- Two furnaces are earthed to a cabinet through this one part in its rear wall. It carries fault current from outside to inside.
- Datum: the outer face of the 3 mm steel rear skin, to which the part is welded.
- Outside: two cable lugs, each on an M12 bolt tightened to 70 N m, side by side with at least 80 mm between bolts.
- Inside: one lug of a 70 mm² lead, also M12.
- Room: 40 mm outward, 30 mm inward.
- The wall must stay tight against dust and hosed water.
- The contact faces stay unpainted in foundry air for the cabinet's life.
- 60 needed a year.

The faces stay bare, so the part must not rust: stainless 304, which can still be welded to the steel skin with a suitable wire. I saw it from 40 mm square bar, 130 mm long, and set it through the wall.

Two M12 threads enter from outside, 90 mm apart. One enters from inside, midway between them, so no two holes meet. All are blind. A thread 28 mm deep is over twice the bolt's diameter, good for 70 N m, and the drill's point ends about 5 mm short of the far face. Water can't pass, and the weld round the bar seals the rest. The bar's length leaves 20 mm beyond each outer bolt. After welding its heat tint is ground off with a clean flap disc, as pickling acid would attack the steel skin, and it is masked when the cabinet is coated.

The model, in CadQuery:

```python
"""Earth pad. Welded through the rear skin and left bare. Each furnace's earth lead is bolted on outside, the lead to the earth bar inside.

Origin in the middle of the inner face, 15 mm inside the skin's outer face; z points outward, so the pad stands 25 mm out of the wall.
"""

import cadquery as cq

EARTH_PAD = (130, 40, 40)
EARTH_PAD_BOLTS = [(-45, 0), (45, 0)]
EARTH_PAD_DEEP = 28
PITCH = {12: 1.75}
TAP_DRILL = {12: 10.2}


def tapped(d, depth):
    """A blind thread, drilled two pitches deeper."""
    drill = TAP_DRILL[d]
    drilled = depth + 2 * PITCH[d]
    # A blind hole that ends in the drill's point.
    outline = [
        (0, 0),
        (d / 2, 0),
        (d / 2, depth),
        (drill / 2, depth),
        (drill / 2, drilled),
        (0, drilled + 0.3 * drill),
    ]
    return cq.Workplane("XZ").polyline(outline).close().revolve(360, (0, 0, 0), (0, 1, 0))


thread = tapped(12, EARTH_PAD_DEEP)

piece = cq.Workplane("XY").box(*EARTH_PAD, centered=(True, True, False)).cut(thread)
for x, y in EARTH_PAD_BOLTS:
    piece = piece.cut(thread.rotate((0, 0, 0), (1, 0, 0), 180).translate((x, y, EARTH_PAD[2])))

result = piece
```
